The coil of a bearing heater stands upright on a core leg, inside a protective sleeve. It needs a lower end piece that carries the winding, lets its leads out and keeps knocks away from it: bearings arrive on a crane sling and can hit the sleeve. Heights are from the coil's underside.

- Former: 104 mm outside, 249 mm high. It is stiffly held on the leg.
- Winding with its wrap: 132 mm across. It needs 225 mm of height under a 3 mm top flange.
- Sleeve: 134 mm bore, lower end at height 10.4. It is lowered on after the deck.
- A deck surrounds the coil up to height 8, with a 134.5 mm hole.
- Two insulated 6 mm² leads go straight down, 59 mm from the axis and 15° apart.
- 400 V winding, 1.5 V a turn, switched off at 130 °C; varnished and baked with this part in place.
- Quantity: 400 a year.

A knock on the sleeve has to reach the leg without passing through the turns, so the foot is also the sleeve's spigot. It is 133.5 mm across and has 0.25 mm of play in the sleeve, while the wrap has 1 mm of air. At the lower end the sleeve therefore meets the foot first, and the force goes on through the former to the leg.

Its 16 mm height brings it through the deck and 5.6 mm up into the sleeve. That leaves the winding 249 - 3 - 16 = 230 mm. A 0.8 mm chamfer on the upper rim leads the sleeve on.

A metal ring here would be a shorted turn. GPO-3, a glass-mat laminate, insulates and takes the coil's heat and the baking. The ring is routed from plate, with a 104.2 mm bore that slips over the former.

Two 8 mm holes pass the leads. They leave 2.9 mm of wall inside and 3.75 mm outside.

CAD program (FreeCAD, mm):

```python
"""Coil foot. The lower flange, which passes the leads. It is the sleeve's spigot: a knock goes through it to the leg, past the winding."""

from math import cos, radians, sin

import FreeCAD as App
import Part
from FreeCAD import Vector

FORMER_D = 104
FLANGE_D = 133.5
COIL_FOOT_T, COIL_FOOT_EDGE = 16, 0.8  # it stands 5.6 up into the sleeve
FLANGE_BORE = FORMER_D + 0.2
LEAD_R, LEAD_ANGLES, LEAD_HOLE = 59, (240, 255), 8


def round_coil(radius, angle):
    return radius * cos(radians(angle)), radius * sin(radians(angle))


foot = Part.makeCylinder(FLANGE_D / 2, COIL_FOOT_T)
top_edge = [e for e in foot.Edges if e.CenterOfMass.z > COIL_FOOT_T - 0.01]
foot = foot.makeChamfer(COIL_FOOT_EDGE, top_edge)
foot = foot.cut(Part.makeCylinder(FLANGE_BORE / 2, COIL_FOOT_T + 2, Vector(0, 0, -1)))
for angle in LEAD_ANGLES:
    x, y = round_coil(LEAD_R, angle)
    foot = foot.cut(Part.makeCylinder(LEAD_HOLE / 2, COIL_FOOT_T + 2, Vector(x, y, -1)))

result = foot
Part.show(result)
```
